Background: the propeller shaft of an underwater vehicle leaves the hull here. The housing carries its bearings and its seal, and can be taken off for service.

Stations count aft from the hull's end face, which is 38 mm across.

- Hull: a 21 mm bore that runs 24 mm forward, to a lip that stops the front bearing; three M3 threads at a radius of 14 mm
- Bearings 8 x 16 x 5 mm, from -24 and from -1 mm; a 0.9 mm wave washer behind the second loads both
- Shaft 8 mm, with a 10 mm collar between the bearings
- Mechanical seal: fixed seat 18 x 5 mm from 8 mm, turning head 16 mm across behind it, up to 25 mm
- There a cap follows, 32 mm across, with a 19.9 mm pilot and three M2.5 screws at a radius of 13 mm
- 5 bar of sea water; smooth outside
- Two a year

The two bearings must share one line, so both sit in a single 16 mm bore, turned together with the spigot that centres the housing in the hull. The spigot is 20.95 mm across and stops 0.2 mm short of the lip, so the lip meets the bearing first and takes the thrust.

Behind the second bearing a wall with a 13 mm hole stays standing. The wave washer pushes on its front, and the seal's seat rests on its back in an 18 mm bore. The last 12 mm opens to 20 mm, so the turning head has water round it and the cap's pilot fits.

An O-ring groove in the spigot, 2 mm wide, closes the joint to the hull. Outside, a cone from 38 to 32 mm over 25 mm carries on the tail's line. Three long screws pass through it, their heads sunk 5 mm in scallops, with three M2.5 threads between them for the cap. It is turned in aluminium and anodised for the sea.

The model, in OpenSCAD:

```openscad
// Seal housing. z runs aft from the hull's end face; sizes named _X count from the vehicle's nose tip, 1385 mm ahead of that face.

$fn = 96;

TUBE_L = 850;
NOSE_L = 230;
TAIL_X = NOSE_L + TUBE_L;
TAIL_L = 300;
THIN_GROOVE_W = 2;
THIN_GROOVE_DEPTH = 1.2;
TIP_X = TAIL_X + TAIL_L;
COLLAR_L = 5;
HOUSING_L = 25;
HOUSING_D = 38;
HOUSING_END_D = 32;
HOUSING_X = TIP_X + COLLAR_L;
TIP_SCREW_R = 14;
TIP_SCREW_SUNK = 5;
TIP_SCALLOP_D = 6.5;
CAP_SCREW_R = 13;
CAP_SCREW_D = 2.5;
CAP_THREAD = 6.5;
SHAFT_COLLAR_D = 10;
SHAFT_BEARING = [8, 16, 5, 10.6];  // 688: bore, outside, width, over the inner ring
SHAFT_BEARINGS_X = [1361, 1384];
WAVE_H = 0.9;
WAVE_X = SHAFT_BEARINGS_X[1] + SHAFT_BEARING[2];
INSERT_BORE = 21;
SEAT_X = 1393;
SEAT_D = 18;
SEAT_L = 5;
SEAL_ROOM_D = 20;
HOUSING_GROOVE_X = 1378;
PLAY = 0.05;
PITCH = 0.45;  // M2.5
CLEAR = 3.4;  // M3
LEAD_IN = 0.5;
RIM = 0.3;
eps = 0.01;

function at(x) = x - HOUSING_X;

bore = SHAFT_BEARING[1];
front = at(SHAFT_BEARINGS_X[0]) + 0.2;
spigot = INSERT_BORE - PLAY;

module hole(d, z0, z1) {
    translate([0, 0, z0]) cylinder(d = d, h = z1 - z0);
}

// Blind threads, with the core drilled two pitches further.
module tapped(m, depth) {
    hole(m, -depth, eps);
    hole(round((m - PITCH + 0.01) * 10) / 10, -depth - 2 * PITCH, eps);
}

module polar(r, angles) {
    for (a = angles) rotate([0, 0, a]) translate([r, 0, 0]) children();
}

module body() {
    slant = atan((HOUSING_D - HOUSING_END_D) / 2 / HOUSING_L);
    rim_r = RIM * sin(slant);
    rim_z = RIM * cos(slant);
    groove_r = INSERT_BORE / 2 - THIN_GROOVE_DEPTH;
    groove_z = at(HOUSING_GROOVE_X);
    seat_end = at(SEAT_X) + SEAT_L;
    collar_r = (SHAFT_COLLAR_D + 3) / 2;

    rotate_extrude() polygon([
        // spigot and its groove
        [bore / 2 + LEAD_IN, front],
        [spigot / 2 - LEAD_IN, front],
        [spigot / 2, front + LEAD_IN],
        [spigot / 2, groove_z],
        [groove_r, groove_z],
        [groove_r, groove_z + THIN_GROOVE_W],
        [spigot / 2, groove_z + THIN_GROOVE_W],
        [spigot / 2, 0],
        // tapered outside
        [HOUSING_D / 2 - RIM, 0],
        [HOUSING_D / 2 - rim_r, rim_z],
        [HOUSING_END_D / 2 + rim_r, HOUSING_L - rim_z],
        [HOUSING_END_D / 2 - RIM, HOUSING_L],
        // seal room and seat
        [SEAL_ROOM_D / 2 + RIM, HOUSING_L],
        [SEAL_ROOM_D / 2, HOUSING_L - RIM],
        [SEAL_ROOM_D / 2, seat_end],
        [SEAT_D / 2 + LEAD_IN, seat_end],
        [SEAT_D / 2, seat_end - LEAD_IN],
        [SEAT_D / 2, at(SEAT_X)],
        // shaft passage and bearing bore
        [collar_r, at(SEAT_X)],
        [collar_r, at(WAVE_X) + WAVE_H],
        [bore / 2, at(WAVE_X) + WAVE_H],
        [bore / 2, front + LEAD_IN]
    ]);
}

difference() {
    body();
    polar(TIP_SCREW_R, [90, 210, 330]) {
        hole(CLEAR, -eps, HOUSING_L + eps);
        hole(TIP_SCALLOP_D, HOUSING_L - TIP_SCREW_SUNK, HOUSING_L + eps);
    }
    polar(CAP_SCREW_R, [30, 150, 270])
        translate([0, 0, HOUSING_L]) tapped(CAP_SCREW_D, CAP_THREAD);
}
```
